On a spinning table that coats and washes framed wafers, four pendulum clamps swing shut by centrifugal force, and each needs a pivot mount on the table's edge. The mount sits on a flat 134 mm from the spin axis, at the end of an aluminium spoke 22 mm wide and 18 mm thick, and holds a 3 × 12 mm cross pin 145 mm from the axis and 9 mm below the table's top; the clamp is a 4 mm blade in an upright radial plane that swings 20°, and at rest its back edge, 5 mm inboard of the pin, needs a stop; from 7 mm above the pin upward, that edge is only 2.3 mm inboard. At 3,000 rpm the 12 g clamp pulls the pin outward with 0.012 × 0.145 × 314² = 172 N and lifts it with about 100 N; the mount must stay below the wafer frame, 9 mm above the pin, and inside a 165 mm radius, in water and water-soluble resin, at 240 a year.

Each pivot stands out from a narrow spoke end, so the mount is a turned stud with a forked head, in 316 because water and resin wet it. Its M8 shank leaves 5 mm of aluminium above and below in the 18 mm spoke. It is screwed in until the slot stands upright and fixed with thread-locking adhesive.

The 14 mm head stays 2 mm under the wafer frame. Its 4.7 mm slot gives the 4 mm blade 0.35 mm a side, and leaves cheeks 4.65 mm thick for the pressed pin. The slot's floor lies 5 mm inboard of the pin, so the hanging clamp rests against it and no separate stop is needed. But after the 20° swing the blade's upper back edge stands (2.3 + 7 × sin 20°) / cos 20° = 4.995 mm inboard at the top of the head, only 0.005 mm from the upper end of a plain floor. A slot cut slightly shallow, or a slightly thinner frame, would then stop the clamp on the fork before it presses the frame. So both ends of the floor have a 1 mm × 45° chamfer, as either may come on top. The floor ends 6 mm above the pin, where the blade's edge stands (2.3 + 6 × sin 20°) / cos 20° = 4.63 mm inboard; that leaves 0.37 mm.

The head may end up to half a turn off its seat, so the 6.2 mm undercut has to carry the load alone. Bending there is 100 × 13.5 / 23.4 = 58 MPa. Tension, with the head's own 14 g, adds (172 + 194) / 30 = 12 MPa. Both together are far below the yield of 316, about 200 MPa.

CAD program (build123d, mm):

```python
"""Clamp fork. z = 0 is the seat on the spoke's flat, and z points outward from the spin axis; the pin lies along x."""

from build123d import *

SPINNER_TABLE_D = 270
CLAMP_R = 145
CLAMP_PIN = 3
FORK_D = 14
FORK_THREAD = 8
FORK_SHANK = 12
FORK_SLOT = 4.7
FORK_CHAMFER = 1  # at both ends of the slot's floor
CUT = Mode.SUBTRACT
ACROSS = {"x": Plane.YZ, "y": Plane.ZX, "-y": Plane.XZ, "z": Plane.XY}  # sketches along x lie in (y, z), along y in (z, x), along -y in (x, z)


def block(x0, x1, y0, y1, z0, z1, mode=Mode.ADD, r=0):
    """A rectangular pad or pocket between two heights, with upright corners of radius r."""
    with BuildSketch(Plane.XY.offset(z0)) as outline:
        with Locations(((x0 + x1) / 2, (y0 + y1) / 2)):
            if r:
                RectangleRounded(abs(x1 - x0), abs(y1 - y0), r)
            else:
                Rectangle(abs(x1 - x0), abs(y1 - y0))
    extrude(outline.sketch, amount=z1 - z0, mode=mode)


def rounds(d, start, end, at=((0, 0),), axis="z", mode=Mode.ADD, bore=0):
    """Round bosses, tubes or holes along an axis."""
    with BuildSketch(ACROSS[axis].offset(start)) as outline:
        with Locations(*map(tuple, at)):
            Circle(d / 2)
            if bore:
                Circle(bore / 2, mode=CUT)
    extrude(outline.sketch, amount=end - start, mode=mode)


def turned(profile, axis="z", mode=Mode.ADD):
    """A closed profile of (radius, length) turned about z or x."""
    with BuildSketch(Plane.XZ) as outline:
        with BuildLine():
            Polyline(*[p if axis == "z" else p[::-1] for p in profile], close=True)
        make_face()
    revolve(outline.sketch, axis=Axis.Z if axis == "z" else Axis.X, mode=mode)


def stepped(start, *steps, bore=0, axis="z", mode=Mode.ADD, lead=(0, 0)):
    """A shaft, bush or bore from steps of (diameter, end); lead: the chamfers at its two ends."""
    profile, flare = [(bore / 2, start)], 1 if mode == CUT else -1
    for d, end in steps:
        profile += [(d / 2, profile[-1][1]), (d / 2, end)]
    (first, _), (last, end) = profile[1], profile[-1]
    if lead[0]:
        profile[1:2] = [(first + flare * lead[0], start), (first, start + lead[0])]
    if lead[1]:
        profile[-1:] = [(last, end - lead[1]), (last + flare * lead[1], end)]
    turned(profile + [(bore / 2, end)], axis, mode)


with BuildPart() as clamp_fork:
    pin = CLAMP_R - SPINNER_TABLE_D / 2 + 1
    stepped(-FORK_SHANK, (FORK_THREAD, -2.5), (6.2, 0), (FORK_D, pin + 5), lead=(1, 0.5))
    block(-FORK_SLOT / 2, FORK_SLOT / 2, -FORK_D, FORK_D, pin - 5, pin + 5, CUT)
    for side in (-1, 1):  # clear of the clamp's back edge when it has swung shut
        with Locations(Pos(0, side * (FORK_D / 2 - FORK_CHAMFER), pin - 5) * Rot(-side * 45, 0, 0)):
            Box(FORK_SLOT, FORK_D, FORK_D, align=(Align.CENTER, Align.CENTER, Align.MIN), mode=CUT)
    rounds(CLAMP_PIN, -FORK_D, FORK_D, [(0, pin)], "x", CUT)

result = clamp_fork.part
```
